- Drives the main belt of a linear axis: HTD 5M, 35 mm wide, on 16 teeth.
- All positions are from the belt's middle, along the axis.
- Bearings: two 6202 (bore 15, width 11), from 22 to 33 mm on each side.
- Belt flanges, 1.5 mm thick, with an 18 mm bore that has a 0.5 mm chamfer on the outer face, sit against both ends of the teeth, outer faces at ±20.
- On one side, a driven pulley with a 15 mm keyed bore (5 mm key) runs from 38 to 65 mm, and a spacer fills the gap to the bearing. An M6 screw in the shaft's end clamps them through a 24 mm washer, 5 mm thick.
- Peak torque 7.6 N m, 1,500 rpm. The main belt pulls 1,100 N at the middle; the other pulls up to 450 N at 54 mm, the opposite way.
- The workshop can't cut teeth. 400 a year.

A loose 16-tooth pulley won't work here. Its roots lie at a radius of 10.0 mm, and the keyway of a 15 mm bore reaches 9.8 mm, which leaves 0.2 mm of metal at best. So the teeth are part of the shaft, turned from bought toothed bar in C45.

Collars of 18 mm carry the flanges and end at the bearings. The seats are ground to 15.01 mm between centres for a light press, with undercuts for the wheel. At the undercut beside the driven side, 14.6 mm thick, the overhung belt gives 450 x 32/306 = 47 N/mm², which C45 bears easily.

The stub is 14.98 mm, so spacer and pulley slide on. It ends at 64.5 mm, 0.5 short of the pulley's face; the M6 screw therefore clamps pulley, spacer and inner ring against the collar, and the key isn't left to carry the torque alone. A retaining ring's groove secures the other bearing.

CAD program (FreeCAD, mm):

```python
"""Drive shaft."""

import FreeCAD as App
import Part
from FreeCAD import Vector
from math import cos, pi, radians, sin, sqrt, tan

PITCH = {3: 0.5, 4: 0.7, 5: 0.8, 6: 1.0, 8: 1.25}
TAP_DRILL = {3: 2.5, 4: 3.3, 5: 4.2, 6: 5.0, 8: 6.8}
SLIP = 0.02  # off a shaft that slides into its bore
PRESS = 0.01
LEAD_IN = 0.5
HOUSING_W = 62
HOUSING_X = HOUSING_W / 2
CAP_PILOT = 2
HTD_5M = dict(pitch=5, line=0.57, groove=(3.2, 2.15), tip=0.45)
MAIN_TEETH = 16
PULLEY_L = 40
FLANGE_T = 1.5
FLANGE_BORE = 18
STAKE = 0.5  # a vee rolled beside each flange fills its chamfer
STAKE_GROOVE_W, STAKE_GROOVE_DEPTH = 0.8, 0.3
REDUCTION_X, REDUCTION_FACE = -54, 22  # the driven pulley's teeth: their middle, counted against z, and width
LARGE_HUB_L = 5
LARGE_PULLEY_L = LARGE_HUB_L + REDUCTION_FACE
SHAFT_D, BEARING_W = 15, 11  # 6202
RING_GROOVE_D, RING_GROOVE_W = 14.3, 1.1
UNDERCUT_W, UNDERCUT_DEPTH = RING_GROOVE_W, 0.2  # the grinding wheel's run-out
NOSE_CENTRE, STUB_CENTRE = 3, 7  # mouths of the 60 degree centres
HUB_LAP = 0.5  # the hub is longer than its seat, so that the end screw clamps hub, spacer and inner ring to the collar
BEARING_OUT = HOUSING_X + CAP_PILOT
BEARING_IN = BEARING_OUT - BEARING_W
SHAFT_NOSE, SHAFT_TAP = 3, 13  # beyond the bearing; M6 in the stub's end
HUB_AT = -REDUCTION_X - REDUCTION_FACE / 2 - LARGE_HUB_L
STUB_KEY_W, STUB_KEY_L = 5, 22
KEY_IN_SHAFT = {5: 3}
NOSE_START = -BEARING_OUT - SHAFT_NOSE
STUB_END = HUB_AT + LARGE_PULLEY_L - HUB_LAP
STUB_KEY_AT = (HUB_AT + STUB_END) / 2
UP = Vector(0, 0, 1)


def key_seat(d, width, length, z):
    """A key's pocket on the +x side of a shaft."""
    x, r, half = d / 2 - KEY_IN_SHAFT[width], width / 2, (length - width) / 2
    a, b = Vector(x, -r, z - half), Vector(x, r, z - half)
    c, e = Vector(x, r, z + half), Vector(x, -r, z + half)
    outline = Part.Wire([
        Part.Arc(a, Vector(x, 0, z - length / 2), b).toShape(),
        Part.LineSegment(b, c).toShape(),
        Part.Arc(c, Vector(x, 0, z + length / 2), e).toShape(),
        Part.LineSegment(e, a).toShape(),
    ])
    return Part.Face(outline).extrude(Vector(width, 0, 0))


def turned(corners):
    """A solid about z from the corners (radius, z) of its section."""
    points = [Vector(r, 0, z) for r, z in corners]
    section = Part.Face(Part.makePolygon(points + points[:1]))
    return section.revolve(Vector(0, 0, 0), UP, 360)


def stake(bore, z, way):
    """The bead that holds a flange whose outer face is at z, and the groove that its metal comes from."""
    r = (bore - SLIP) / 2
    return [
        (r, z - way * STAKE),
        (r + STAKE, z),
        (r, z),
        (r - STAKE_GROOVE_DEPTH, z + way * STAKE_GROOVE_W / 2),
        (r, z + way * STAKE_GROOVE_W),
    ]


def pulley_section(belt, teeth):
    """Round grooves that blend into the lands."""
    radius, groove, tip = teeth * belt["pitch"] / (2 * pi) - belt["line"], belt["groove"][0] / 2, belt["tip"]
    root = Vector(radius - belt["groove"][1], 0, 0)
    centre = root + Vector(groove, 0, 0)
    along = ((radius - tip) ** 2 + centre.x ** 2 - (groove + tip) ** 2) / (2 * centre.x)
    blend = Vector(along, sqrt((radius - tip) ** 2 - along ** 2), 0)
    flank = centre + (blend - centre) * (groove / (groove + tip))
    land = blend * (radius / (radius - tip))
    middle = blend + ((flank - blend) + (land - blend)).normalize() * tip

    def below(p):
        return Vector(p.x, -p.y, 0)

    step = 2 * pi / teeth
    land_middle = Vector(radius * cos(step / 2), radius * sin(step / 2), 0)
    next_land = App.Rotation(UP, 360 / teeth).multVec(below(land))
    tooth = [
        Part.Arc(below(land), below(middle), below(flank)).toShape(),
        Part.Arc(below(flank), root, flank).toShape(),
        Part.Arc(flank, middle, land).toShape(),
        Part.Arc(land, land_middle, next_land).toShape(),
    ]
    return Part.Face(Part.Wire([edge.rotated(Vector(0, 0, 0), UP, k * 360 / teeth)
                                for k in range(teeth) for edge in tooth]))


def drive_shaft_blank():
    """z runs toward the driven pulley."""
    slide_r = (SHAFT_D - SLIP) / 2
    seat_r = (SHAFT_D + PRESS) / 2  # k6
    collar_r = (FLANGE_BORE - SLIP) / 2
    undercut_r = seat_r - UNDERCUT_DEPTH
    ring_r = RING_GROOVE_D / 2
    slope = tan(radians(30))
    thread_r, drill_r = 6 / 2, TAP_DRILL[6] / 2
    return turned([
        # nose, with the retaining ring's groove
        (0, NOSE_START + NOSE_CENTRE / 2 / slope),
        (NOSE_CENTRE / 2, NOSE_START),
        (slide_r - LEAD_IN, NOSE_START),
        (slide_r, NOSE_START + LEAD_IN),
        (slide_r, -BEARING_OUT - RING_GROOVE_W),
        (ring_r, -BEARING_OUT - RING_GROOVE_W),
        (ring_r, -BEARING_OUT),
        # seat of the bearing beside the retaining ring
        (seat_r, -BEARING_OUT),
        (seat_r, -BEARING_IN - UNDERCUT_W),
        (undercut_r, -BEARING_IN - UNDERCUT_W),
        (undercut_r, -BEARING_IN),
        # collar
        (collar_r, -BEARING_IN),
        *reversed(stake(FLANGE_BORE, -PULLEY_L / 2, -1)),
        *stake(FLANGE_BORE, PULLEY_L / 2, 1),
        (collar_r, BEARING_IN),
        # seat of the bearing beside the driven pulley
        (undercut_r, BEARING_IN),
        (undercut_r, BEARING_IN + UNDERCUT_W),
        (seat_r, BEARING_IN + UNDERCUT_W),
        (seat_r, BEARING_OUT),
        # stub
        (slide_r, BEARING_OUT),
        (slide_r, STUB_END - LEAD_IN),
        (slide_r - LEAD_IN, STUB_END),
        # centre and blind thread, drilled three pitches deeper
        (STUB_CENTRE / 2, STUB_END),
        (thread_r, STUB_END - (STUB_CENTRE / 2 - thread_r) / slope),
        (thread_r, STUB_END - SHAFT_TAP),
        (drill_r, STUB_END - SHAFT_TAP),
        (drill_r, STUB_END - SHAFT_TAP - 3 * PITCH[6]),
        (0, STUB_END - SHAFT_TAP - 3 * PITCH[6]),
    ])


blank = drive_shaft_blank()

# the main belt's teeth; z = 0 is the belt's middle
teeth_l = PULLEY_L - 2 * FLANGE_T
teeth = pulley_section(HTD_5M, MAIN_TEETH).extrude(Vector(0, 0, teeth_l))
teeth.translate(Vector(0, 0, -teeth_l / 2))

pulley = blank.fuse(teeth)
result = pulley.cut(key_seat(SHAFT_D, STUB_KEY_W, STUB_KEY_L, STUB_KEY_AT))
Part.show(result)
```
